- One ring closes each end of a permanent-magnet rotor, keeps its sheets and magnets from creeping along the shaft, and offers metal to remove when the rotor is balanced.
- Shaft seat: 36.09 mm, with a 6.2 mm keyway passing under the ring. The ring must still grip about 80 °C above room temperature.
- Rotor: core 75 mm across, magnets from there to 83 mm, alternating poles. The ring lies against the core, 0.25 mm from the magnets' ends, and must not pass flux between them.
- The stator's bore is 85 mm; the ring must run clear of it at 2000 rpm.
- Balancing: up to 40 g mm at each end.
- The shaft's collar stands 4 mm ahead of the core, and the front ring fills that gap. Behind the core the seat runs on for 6 mm.
- Needed: 12,000 a year, two per motor.

Steel would short-circuit the magnets at their ends, so the ring has to be non-magnetic. Brass is, and at 8.5 g/cm³ it is also dense: a 6 mm hole drilled 3 deep at radius 36 removes 0.7 g, or 26 g mm, so two do the job. Aluminium would need three times the metal removed.

The ring is blanked from 4 mm strip, tumbled and then bored, since a blanked edge is too rough for a press fit. The bore is 36 mm H7, which gives 0.065 to 0.09 mm of grip. Brass outgrows steel by about 0.02 mm over 80 °C, so it stays tight. A 0.5 mm chamfer leads it onto the seat.

At 82 mm outside it covers most of the magnets' end faces, yet lies 0.5 mm inside their surface and 1.5 mm from the stator.

The model, in CadQuery:

```python
"""Balance ring."""

import cadquery as cq

LEAD = 0.5
CORE_BORE = 36
RING_D = 82
RING_T = 4

RING_BORE = [(CORE_BORE / 2 + LEAD, 0), (CORE_BORE / 2, LEAD), (CORE_BORE / 2, RING_T)]

# A half section of (radius, z), to revolve about z.
result = (
    cq.Workplane("XZ")
    .polyline([*RING_BORE, (RING_D / 2, RING_T), (RING_D / 2, 0)])
    .close()
    .revolve(360, (0, 0, 0), (0, 1, 0))
)
```
